The last link of a robot arm measures force at the tool. This case joins wrist to sensing disc. Zero is the wrist's end face; plus is toward the tool; angles run counterclockwise seen from the wrist.

- Wrist: 66 mm spigot with eight radial M3 threads at −4.1 mm: 0° and 170° for countersunk screws, 45°, 90°, 135°, 225°, 270° and 315° for button heads. A rubber ring covers them from −0.5 to −8 mm, 74 mm inside. From −8 mm on stands the wrist's housing, which turns against the case.
- Sensing disc: 62 x 6 mm, seat at 27 mm; six M3 on radius 27.3 from 30°, a 3 mm dowel at 105°.
- Tool plate: 63 mm, its back at 32.15 mm and its front, which must stand proud of the case for wider tools, at 44.6 mm. It must touch the case after 0.15 mm of overload. Three 4 mm pins on it, radius 27.3, from 60°, limit twist. Its O-ring, at 35.5 mm, needs a 64 mm bore.
- M8 x 0.5 socket at 9.5 mm, 0°.
- 33 N m; IP54; 3,000 a year.

The case is a turned tube with a ledge inside, in 6061. The socket's flat is milled afterwards, then the holes are made.

The ledge is 5 mm thick and does two jobs. The disc is screwed to its upper face at 27 mm. Its lower face, at 32 mm, is the overload stop, 0.15 mm from the tool plate. Both faces are held within 0.02 mm, because their error comes straight out of that gap. The pins stand in 4.2 mm holes, so they touch nothing until 0.1 mm of sideways play is used up.

The wall is 7 mm beside the disc. At the socket a flat 13 mm long leaves 3.5 mm for the fine thread. The front edge is bevelled by 3 mm, as hands guide the arm there. At the wrist end the collar steps in to 74 mm, and its screw heads are sunk so that the rubber ring lies over them.

CAD program (CadQuery, mm):

```python
"""Sensor housing. The wrist's end face is at z = -55 and the tool lies toward minus z; angles run counterclockwise seen from the wrist."""

import math
import cadquery as cq

WRIST_3 = 99.6
CLEAR = {3: 3.4}
TIGHT = 0.01
LEAD = 0.5


class COLLAR:
    stop = 31
    pilot = 33
    outside = 37
    skin = 0.5
    end = 7.7
    screws = 4.1
    seat = 35.2
    cbore = 6
    sunk = 36.8


SUNK_ANGLES, PLAIN_ANGLES = (0, 170), (45, 90, 135, 225, 270, 315)  # one screw is out of step, so that a seam closes one way only


class SMALL:
    face = -55


class TOOL_FACE:  # ISO 9409-1-50-4-M6
    r = 31.5
    proud = 6.5


class SENSOR:
    r = 38
    bevel = 3
    flat = 34.5
    flat_w = 13
    socket_z = -64.5
    socket = 8


class FLEXURE:
    z = -82
    ledge = 5
    ring = 23.5
    circle = 27.3
    dowel = 3
    mouth = 0.5
    stop_hole = 4.2
    dowel_hole = dowel - 2 * TIGHT


def radial(radius, angles, z):
    """Places whose z points away from the axis."""
    places = []
    for angle in angles:
        x, y = math.cos(math.radians(angle)), math.sin(math.radians(angle))
        places.append(cq.Workplane(cq.Plane(origin=(radius * x, radius * y, z), xDir=(0, 0, 1), normal=(x, y, 0))))
    return places


def collar(face):
    """Corners of a wrist collar, from the skin over its end to the stop inside."""
    end = face + COLLAR.end
    return [(COLLAR.outside, face + COLLAR.skin), (COLLAR.outside, end), (COLLAR.pilot + LEAD, end), (COLLAR.pilot, end - LEAD),
            (COLLAR.pilot, face), (COLLAR.stop, face)]


def collar_holes(body, face):
    """Two countersunk and six counterbored holes round a wrist collar."""
    top = COLLAR.sunk + 1
    depth = top - COLLAR.stop
    for place in radial(top, SUNK_ANGLES, face + COLLAR.screws):
        body = body.copyWorkplane(place).cskHole(CLEAR[3], 7.6, 90, depth)
    for place in radial(top, PLAIN_ANGLES, face + COLLAR.screws):
        body = body.copyWorkplane(place).cboreHole(CLEAR[3], COLLAR.cbore, top - COLLAR.seat, depth)
    return body


def sensor_housing_profile():
    front, mouth, under = TOOL_FACE.proud - WRIST_3, TOOL_FACE.r + FLEXURE.mouth, FLEXURE.z - FLEXURE.ledge
    return [(mouth, front + LEAD), (mouth + LEAD, front), (SENSOR.r - SENSOR.bevel, front), (SENSOR.r, front + SENSOR.bevel),
            (SENSOR.r, SMALL.face + COLLAR.skin), *collar(SMALL.face),
            (COLLAR.stop, FLEXURE.z), (FLEXURE.ring, FLEXURE.z), (FLEXURE.ring, under), (mouth, under)]


piece = cq.Workplane("XZ").polyline(sensor_housing_profile()).close().revolve(360, (0, 0, 0), (0, 1, 0))
piece = collar_holes(piece, SMALL.face)

piece = (
    piece.copyWorkplane(radial(SENSOR.flat, [0], SENSOR.socket_z)[0])
    .rect(SENSOR.flat_w, 2 * SENSOR.r)
    .cutBlind(5)
    .pushPoints([(0, 0)])
    .hole(SENSOR.socket, 6)  # M8 x 0.5
)

piece = (
    piece.copyWorkplane(cq.Workplane("XY", origin=(0, 0, FLEXURE.z)))
    .polarArray(FLEXURE.circle, 30, 360, 6)
    .hole(3, FLEXURE.ledge)
    .polarArray(FLEXURE.circle, 60, 360, 3)  # the overload pins stand free in these
    .hole(FLEXURE.stop_hole, FLEXURE.ledge)
    .polarArray(FLEXURE.circle, 105, 360, 1)
    .hole(FLEXURE.dowel_hole, FLEXURE.ledge)
)

result = piece
```
